The lower half of a flat, evacuated vapour vessel takes 205 W from a processor, which presses with 1,000 N on a 47 x 70 mm area below. Measured from the centre of its upper joint face, a 78 x 113 mm lid closes it above, 63 posts 2.9 mm high stand inside on a 7.8 x 8 mm grid (7 across, 9 lengthwise), and a 2.5 mm frame lies under its edge, clear of the processor. M4 studs pass at ±28.8, ±48.75 mm; by each, 2 mm pins pass 5 mm outboard and 3.6 mm endward, and 4.6 mm inboard and 4.6 mm toward the middle. Wires of 1.5 mm swing through both ends at ±21.8 mm, up to 5 mm in. A 1.5 mm tube enters at the rear, 1.85 mm down, where tools need 8 mm of width in to 43 mm. Beyond ±29.6 mm the ends step back 1.5 mm, and two opposite corners, front left and rear right seen from above, are chamfered 4.5 mm. Yearly need: 30,000.

Heat has to cross the floor and the vessel must stay tight, so the shell is one drawn piece of 0.8 mm copper, whose only seam below the joint face is at the tube. The posts set the inside depth at 2.9 mm. The outside then lies 3.6 mm down after 0.1 mm is ground off, which is 0.3 mm beyond the frame.

The pan is 68 x 77 mm outside, where its walls meet the rim's underside, and lies between the front and rear studs. A nose, 24 mm wide outside, carries the vapour space forward, and its outside reaches 47 mm; at the rear the tube takes that place. Walls slope 20 degrees and the inner floor radius is 1.6 mm, twice the sheet, so that the copper draws without tearing.

The rim is trimmed and pierced after the draw, which would pull earlier holes out of place. It has 4.6 mm stud holes, 2.6 mm pin passages, 5.2 mm wire notches and an 8 mm bay for the tools. The tube's hole is drilled to 1.55 mm, leaving a thin gap for braze.

CAD program (FreeCAD, mm):

```python
"""Chamber shell. The pan's floor is the contact face.

The origin is the centre of the lid's top, 0.8 mm above the shell's joint face; y points to the rear and z up.
"""

import FreeCAD as App
import Part
from FreeCAD import Vector
from math import radians, sin, tan

WIDTH, LENGTH = 78, 113
STUD_X, STUD_Y = 57.6 / 2, 97.5 / 2  # studs of the LGA4189 bolster plate
STUD_HOLE = 4.6  # leaves an M4 stud 0.3 of play all round
SET_BACK, TONGUE_X, KEY_CHAMFER = 1.5, 29.6, 4.5  # seats of the LGA4189 carrier's clips
NOTCH_W, NOTCH_DEPTH, EDGE_R = 5.2, 5.3, 0.6  # the wire's way down
SHEET = 0.8  # lid and shell
PAN_W, PAN_L, PAN_DEPTH, PAN_SLOPE = 68, 77, 2.9, 20  # the contact face stands 0.3 proud of the frame
NOSE_W, NOSE_Y = 24, 47  # at the front; the fill tube takes its place at the rear
PAN_R, WAIST_R, DRAW_R = 5, 3, 2 * SHEET
SKIM = 0.1  # ground off the contact face after the last soldering
TUBE_HOLE = 1.55
TUBE_Y = 35.7
BAY_W, BAY_Y, BAY_R = 8, 43, 2  # room in lid and shell for the charging head and the pinching jaws
PIVOT_X = -7
PINS = [(5, -3.6), (-4.6, 4.6)]
PIN_PASSAGE = 2.6  # in lid and shell, so that only the frame's holes locate the pins
RIM_T = 2 * SHEET
BASE_T = RIM_T + PAN_DEPTH - SKIM
NOTCH_X = STUD_X + PIVOT_X
PAN_TANGENT = tan(radians(45 - PAN_SLOPE / 2))
TUBE_Z = -(RIM_T + SHEET + PAN_DEPTH) / 2
CORNERS = [(1, -1), (-1, -1), (-1, 1), (1, 1)]
STUDS = [(sx * STUD_X, sy * STUD_Y) for sx, sy in CORNERS]
PIN_HOLES = [(sx * (STUD_X + x), sy * (STUD_Y - y)) for sx, sy in CORNERS for x, y in PINS]


def rounded(corners, z=0):
    """A closed wire at height z from corners (x, y, radius)."""
    points = [Vector(x, y, z) for x, y, _ in corners]
    arcs = []
    for i, (_, _, radius) in enumerate(corners):
        corner = points[i]
        back = (points[i - 1] - corner).normalize()
        ahead = (points[(i + 1) % len(points)] - corner).normalize()
        inward = (back + ahead).normalize()
        half = back.getAngle(ahead) / 2
        reach = radius / tan(half)
        arcs.append((
            corner + back * reach,
            corner + inward * (radius / sin(half) - radius),
            corner + ahead * reach,
        ))
    edges = []
    for arc, following in zip(arcs, arcs[1:] + arcs[:1]):
        edges.append(Part.Arc(*arc).toShape())
        edges.append(Part.LineSegment(arc[2], following[0]).toShape())
    return Part.Wire(edges)


def base_corners():
    """The base's outline: four wire notches and four corners set back, two of them also chamfered."""
    side = [(NOTCH_X - NOTCH_W / 2, 0), (NOTCH_X - NOTCH_W / 2, NOTCH_DEPTH),
            (NOTCH_X + NOTCH_W / 2, NOTCH_DEPTH), (NOTCH_X + NOTCH_W / 2, 0),
            (TONGUE_X, 0), (TONGUE_X, SET_BACK)]
    key = [(-WIDTH / 2, SET_BACK + KEY_CHAMFER), (KEY_CHAMFER - WIDTH / 2, SET_BACK)]
    end = key + [(-x, depth) for x, depth in reversed(side)] + side + [(WIDTH / 2, SET_BACK)]
    return [(way * x, way * (depth - LENGTH / 2), EDGE_R) for way in (1, -1) for x, depth in end]


def rim_corners():
    """Lid and shell also have a bay at the rear, over the fill tube."""
    side = [(BAY_W / 2, LENGTH / 2, EDGE_R), (BAY_W / 2, BAY_Y, BAY_R)]
    base = base_corners()
    middle = 3 * len(base) // 4 + 1
    return base[:middle] + side + [(-x, y, r) for x, y, r in reversed(side)] + base[middle:]


def pan_corners(grow=0):
    """The pan clears the four corners."""
    x, y, nose = PAN_W / 2 + grow, PAN_L / 2 + grow, NOSE_W / 2 + grow
    outside, inside = PAN_R + grow, WAIST_R - grow
    right = [(nose, -NOSE_Y - grow, outside), (nose, -y, inside), (x, -y, outside), (x, y, outside)]
    return right + [(-x, y, r) for x, y, r in reversed(right)]


def pan_form(inside):
    """All that lies above the shell's inner or outer face."""
    top = -SHEET if inside else -RIM_T
    root_r, floor_r = (DRAW_R + SHEET, DRAW_R) if inside else (DRAW_R, DRAW_R + SHEET)
    grow = -SHEET * PAN_TANGENT if inside else 0
    root = rounded(pan_corners(grow), top)
    floor = rounded(pan_corners(grow - PAN_DEPTH * tan(radians(PAN_SLOPE))), top - PAN_DEPTH)
    pan = Part.makeLoft([root, floor], True, True)
    form = Part.makeBox(
        WIDTH + 20, LENGTH + 20, 10, Vector(-WIDTH / 2 - 10, -LENGTH / 2 - 10, top)
    ).fuse(pan).removeSplitter()
    root_box = App.BoundBox(
        -WIDTH / 2, -LENGTH / 2, top - 0.1, WIDTH / 2, LENGTH / 2, top + 0.1
    )
    form = form.makeFillet(root_r, [e for e in form.Edges if root_box.isInside(e.CenterOfMass)])
    floor_face = min(form.Faces, key=lambda face: face.CenterOfMass.z)
    return form.makeFillet(floor_r, floor_face.Edges)


holes = [
    Part.makeCylinder(diameter / 2, BASE_T, Vector(x, y, -BASE_T))
    for places, diameter in ((STUDS, STUD_HOLE), (PIN_HOLES, PIN_PASSAGE))
    for x, y in places
]
tube = Part.makeCylinder(TUBE_HOLE / 2, LENGTH, Vector(0, TUBE_Y, TUBE_Z), Vector(0, 1, 0))

result = (
    Part.Face(rounded(rim_corners()))
    .extrude(Vector(0, 0, -BASE_T))
    .common(pan_form(inside=False))
    .cut(pan_form(inside=True))
    .cut(holes)
    .cut(tube)
    .removeSplitter()
)
Part.show(result)
```
